Once a month a householder presses this to check a breaker's leakage trip. It comes up through an oval opening, 6.1 x 9.5 mm, in the front cap, whose collar ends 3.5 mm above the cap's inner face. From that face, a fixed beam lies 2.5 mm down, and a return spring 3 mm in outside diameter stands on it, 6.5 mm long when fitted. A bronze switch leg lies 4.8 mm down, 6.5 mm from the button's axis along the long side and 2.3 mm off it across. It must be pushed 1.2 mm to make contact. Opposite, a guide slot 2.3 mm wide starts 2.25 mm from the axis. The finger's force is about 6 N, and mains parts lie behind. Quantity: 300,000 a year.

The finger needs insulation from a live spring, so the whole button is one moulding in flame-retardant PA6.

It is an oval of 5.8 x 9.2 mm and stands 5.5 mm above the cap's inner face, 2 mm proud of the collar. A 0.9 mm shoulder behind the cap keeps it in. The shoulder meets the beam after 1.6 mm, which is 0.4 mm more than the contact needs and leaves the button still proud of the collar.

The return spring stands in a 3.4 mm bore that ends 4 mm above the cap's inner face, so a 6.5 mm spring fits over a beam only 2.5 mm down.

The switch leg lies off to one side. An extension of the shoulder carries a 0.9 mm rib down to it, and that push would tilt the button. A stem of 3 x 2 mm on the other side, reaching 5.5 mm down, runs in the guide slot and keeps it straight.

The part in CadQuery (millimetres):

```python
"""Test button."""

from math import cos, radians, sin
import cadquery as cq

DRAFT = 0.6
POLE = 8.9
BUTTON = (2.9, 4.6)
BUTTON_SEAT = 59.8
BUTTON_TRAVEL = 1.6
BUTTON_STOP, BUTTON_STEM = BUTTON_SEAT - 0.9 - BUTTON_TRAVEL, (11.3, 13.3)
WEB_X = (5.2, 6.8)
SPRINGS = {"button": (0.35, 3, 6, 8.5, 6.5)}  # the button starts at 3.2 N and makes contact at 5.7 N
TEST_POST = (10.3, 53)
TEST_SPRING = (0.5, 2, 0.55, 878, 10.2, 12.2)
TEST_SPRING_AT = 86


def polar(r, angle, about=(0, 0)):
    return about[0] + r * cos(radians(angle)), about[1] + r * sin(radians(angle))


def leg(spring, start, centre, last, along, aside=0):
    """A point along the first or last leg of a torsion spring, or aside of it."""
    angle = start + spring[3] * last
    return polar(along, angle + (90 if last else -90), polar(spring[1] + aside, angle, centre))


def box(h0, d0, h1, d1, z0, z1, draft=0):
    """A block from z0 to z1 that narrows by the draft."""
    return (
        cq.Workplane("XY", origin=((h0 + h1) / 2, (d0 + d1) / 2, z0))
        .rect(h1 - h0, d1 - d0)
        .extrude(z1 - z0, taper=draft)
    )


rib, foot = (-2.8, -1.9), leg(TEST_SPRING, TEST_SPRING_AT, TEST_POST, False, 3.5, TEST_SPRING[0] / 2)[1] - BUTTON_SEAT

button = (
    cq.Workplane("XY")
    .ellipse(*BUTTON)
    .workplane(offset=5.5)
    .ellipse(BUTTON[0] - 0.08, BUTTON[1] - 0.08)
    .loft()
    .edges(">Z")
    .fillet(0.5)
)

# shoulder, spring bore, guide stem and the rib for the test spring
shoulder = cq.Workplane("XY").ellipse(BUTTON[0] + 0.6, BUTTON[1] + 0.7).extrude(-0.9)
bore = (
    cq.Workplane("XY", origin=(0, 0, -0.9))
    .circle((SPRINGS["button"][1] + 0.4) / 2)
    .extrude(BUTTON_STOP + SPRINGS["button"][4] - BUTTON_SEAT + 0.9, taper=DRAFT)
)

result = (
    button.union(shoulder)
    .union(box(rib[0], 0, 0, POLE - 1.2, 0, -0.9))
    .union(box(rib[0], POLE - WEB_X[0] + 0.4, rib[1], POLE - 1.2, -0.9, foot, DRAFT))
    .union(box(-1.5, POLE - BUTTON_STEM[1], 1.5, POLE - BUTTON_STEM[0], -0.9, -5.5, DRAFT))
    .cut(bore)
)
```
